- Inner end wall of a tiny winch spool on a motor shaft.
- Datum: the motor's flat front face, which stands still. The shaft is 0.7 mm across and turns at up to 28,000 rpm either way.
- The spool's first barrel, 2 mm across, begins 0.222 mm from the face. A 0.1 mm line lies in its groove, flush with its surface, and can arrive up to 15° aslant.
- The barrel is bonded to the shaft with epoxy, which must not reach the motor's bearing in the front face.
- The motor's end cap bears the force of assembly: 6 N at most.
- 10 a year.

The wall must keep the line from wandering between the spool and the motor, and must not touch the motor. Of the 0.222 mm available, 0.122 mm goes to a disc of phenolic laminate and 0.1 mm stays as a running gap.

At 2.8 mm across, the disc stands 0.4 mm above the barrel, four times the line's thickness.

The disc is laser-cut, and its bore is then drilled and reamed to 0.69 mm for a light press on the 0.7 mm shaft. A 0.05 mm lead-in on the motor's side starts it straight. The press only has to hold the disc in place, since the epoxy behind it carries the torque. Being tight on the shaft, it also dams that epoxy off from the bearing, so it goes on first, down to a shim that sets the gap.

CAD program (CadQuery, mm):

```python
"""Spool flange. Its motor-side face lies at z = 0, 0.1 mm from the motor's front face, and z points away from the motor."""

import cadquery as cq

CARBON = 0.122  # thickness of the sheet, which is phenolic laminate here
SHAFT_D = 0.7
SPOOL_PRESS, SPOOL_CHAMFER = 0.01, 0.05  # of the flange on the shaft, and the lead-in of its bore
FLANGE_D = 2.8
DISC_BORE = SHAFT_D - SPOOL_PRESS
diameter = FLANGE_D
length = CARBON
bore = DISC_BORE

result = (
    cq.Workplane("XY")
    .circle(diameter / 2)
    .circle(bore / 2)
    .extrude(length)
    .faces("<Z")
    .edges(cq.selectors.RadiusNthSelector(0))
    .chamfer(SPOOL_CHAMFER)
)
```
